This piece links the finger sleeve of an objective to the iris ring inside. All distances are from the optical axis, outwards.

The iris ring has a flat at 5.7 mm with an M1.6 x 0.35 hole, which opens into the light path at 3.1. The hole's first 0.85 mm is counterbored to 1.7. The sleeve's keyway is 2.5 mm wide and runs from 9.0 to 10.0; lost motion should be under 0.1 mm. On the way out there is a window 3.0 mm high, then the body's wall, from 7.4 to 8.9 along the piece's side, with a slot 3.2 mm high. The slot's flat ends stop the iris after 60 degrees.

A user may twist the sleeve with 1 N m against a stop: about 108 N from the keyway at 9.3, held by the wall at about 8.15. The piece goes in from outside, through the slot, before the sleeve is fitted. 2,000 a year.

I make it a shouldered stud, turned from alloy steel and blackened. The shoulder tightens on the ring's flat, so the joint doesn't rely on the small thread alone to stay square.

The shank is 2.45 mm in diameter: 0.05 mm of play in the keyway, and clear of window and slot. At the stop it bends with 108 × (9.3 − 8.15) = about 124 N mm, or 86 MPa, easy for the steel. Up to about 90 N mm also reaches the threaded joint, which has to be tested.

Below the shoulder the stud is 2.55 mm long and ends at 3.15 mm from the axis, just short of the light path. Its last 0.85 mm before the shoulder is plain and lies in the counterbore, so the thread can run out and the shoulder still seats.

The outer end stands at 9.75, well into the keyway and 0.25 short of its floor. It has a 0.9 mm hexagon socket, 1.0 deep, with 0.3 more for the broach's chips.

CAD program (FreeCAD, mm):

```python
"""Drive rod. Its origin is the middle of its inner end, 3.15 from the optical axis; Z points outwards."""

import math

import FreeCAD as App
import Part
from FreeCAD import Vector

EDGE = 0.15             # broken edge
RUN = 0.05              # play of what turns
KEYWAY_W = 2.5
ROD_D, ROD_L = KEYWAY_W - RUN, 6.6
ROD_THREAD = 1.6
ROD_SHOULDER = 2.55
SOCKET_AF, SOCKET_H, CHIP_ROOM = 0.9, 1.0, 0.3      # for a hexagon key


def barrel(d, bottom, top, edge=EDGE):
    """A cylinder with both edges broken."""
    return [(d - 2 * edge, bottom), (d, bottom + edge), (d, top - edge), (d - 2 * edge, top)]


def plain_bore(d, height):
    return [(d, 0), (d, height)]


DRIVE_ROD = (   # thread, shoulder, shank
    barrel(ROD_THREAD, 0, ROD_SHOULDER, 0.25)[:2] + [(ROD_THREAD, ROD_SHOULDER), (ROD_D, ROD_SHOULDER)] + barrel(ROD_D, 0, ROD_L, 0.1)[2:],
    plain_bore(0, ROD_L))


def turned(outside, bore):
    """The blank of a round piece: its half section, revolved."""
    points = [Vector(d / 2, 0, z) for d, z in outside + bore[::-1]]
    section = Part.Face(Part.makePolygon(points + points[:1]))
    return section.revolve(Vector(0, 0, 0), Vector(0, 0, 1), 360)


rod = turned(*DRIVE_ROD)

top = Vector(0, 0, ROD_L)
down = Vector(0, 0, -1)
rod = rod.cut(Part.makeCylinder(SOCKET_AF / 2, SOCKET_H + CHIP_ROOM, top, down))

corner_r = SOCKET_AF / 2 / math.cos(math.radians(30))
corners = [Vector(corner_r * math.cos(math.radians(60 * i)),
                  corner_r * math.sin(math.radians(60 * i)), ROD_L) for i in range(6)]
hexagon = Part.Face(Part.makePolygon(corners + corners[:1]))
rod = rod.cut(hexagon.extrude(down * SOCKET_H)).removeSplitter()

result = rod
Part.show(result)
```
